Keep the copper off the iron in the slots of a 48 V motor. The windings run at about 127 °C and must meet class F.

The stack is 40 mm long. Seen along the axis, with x along the slot's middle from the motor's centre, a slot has corners at (25.4, ±1.2), (25.5, ±3.6), (33.5, ±5.8) and (35.0, 0), with 0.5 mm radii inside. It opens to the bore between the first pair, 2.4 mm wide, and 1.5 mm wire is laid in there after your part is fitted. The wire then holds your part in place.

A moulded insulator at each end of the stack leaves a 1.5 mm deep recess round the slot for your part's end. Your part may take at most 0.3 mm from each wall. It goes in endways. Twelve a motor, 240,000 a year.

A flat strip folded to the slot's shape does this with no mould and very little thickness, so I cut a class F laminate of polyester film and fleece on a steel-rule die and fold it hot. It is 0.25 mm thick.

It follows both flanks and the two flats of the floor. The folds are 0.55 mm outside, a little more than the slot's 0.5 mm corners, so the film lies on the walls and doesn't ride on a radius. At the bore end it turns in under each tooth tip with a lip about 2 mm long. The lips stop short of the tips' edges, so the 2.4 mm opening stays free for the wire.

The length is 43 mm: 1.5 mm stands out at each end and fills the insulator's recess. The two then lap, and there is no straight gap from wire to iron at the stack's edge.

The model, in CadQuery:

```python
"""Slot liner."""

import math
import cadquery as cq

SHEET = 0.5
SHEETS = 80
STACK = SHEET * SHEETS
SLOTS = 12
TOOTH, TOOTH_ROOT, TOOTH_NECK, TIP, TIP_BACK = 6.2, 33.8, 25.6, 10.8, 24.8
LINER = 0.25
LINER_BEND = 0.3
LINER_LIP = 0.85
LINER_PROUD = 1.5  # at each end of the stack, where it laps the insulator: 1.7 of creepage from wire to iron


def turned(point, degrees):
    """A point of the plane, turned about the origin."""
    c, s = math.cos(math.radians(degrees)), math.sin(math.radians(degrees))
    return (point[0] * c - point[1] * s, point[0] * s + point[1] * c)


def slot_corners():
    """A slot that lies on the x axis, from one tooth's tip round to the next one's."""
    side = [turned(p, 180 / SLOTS) for p in ((TIP_BACK, -TIP / 2), (TOOTH_NECK, -TOOTH / 2), (TOOTH_ROOT, -TOOTH / 2))]
    return [(x, -y) for x, y in side] + [(TOOTH_ROOT / math.cos(math.pi / SLOTS), 0)] + side[::-1]


def liner_corners():
    """The liner's outside: the slot's walls, with a lip under each tooth tip."""
    corners = [cq.Vector(p) for p in slot_corners()]
    for tip, neck in ((0, 1), (-1, -2)):
        corners[tip] = corners[neck] + (corners[tip] - corners[neck]) * LINER_LIP
    return corners


def inside_corners(corners):
    """The liner's inside: its outside, moved in by the liner's thickness."""
    walls = [(b - a).normalized() for a, b in zip(corners, corners[1:])]
    normals = [cq.Vector(-w.y, w.x) for w in walls]
    normals = [normals[0]] + normals + [normals[-1]]
    return [p + (m + n) * (LINER / (1 + m.dot(n))) for p, m, n in zip(corners, normals, normals[1:])]


def bend(body, corners, radius):
    """Round the upright edges that stand on these corners."""
    middle = cq.Vector(0, 0, STACK / 2 + LINER_PROUD)
    return (
        body.edges("|Z")
        .filter(lambda e: any((e.Center() - p - middle).Length < 0.01 for p in corners))
        .fillet(radius)
    )


outside = liner_corners()
inside = inside_corners(outside)

liner = cq.Workplane("XY").polyline(outside + inside[::-1]).close().extrude(STACK + 2 * LINER_PROUD)
liner = bend(liner, inside[1:-1], LINER_BEND)
liner = bend(liner, outside[1:-1], LINER_BEND + LINER)

result = liner
```
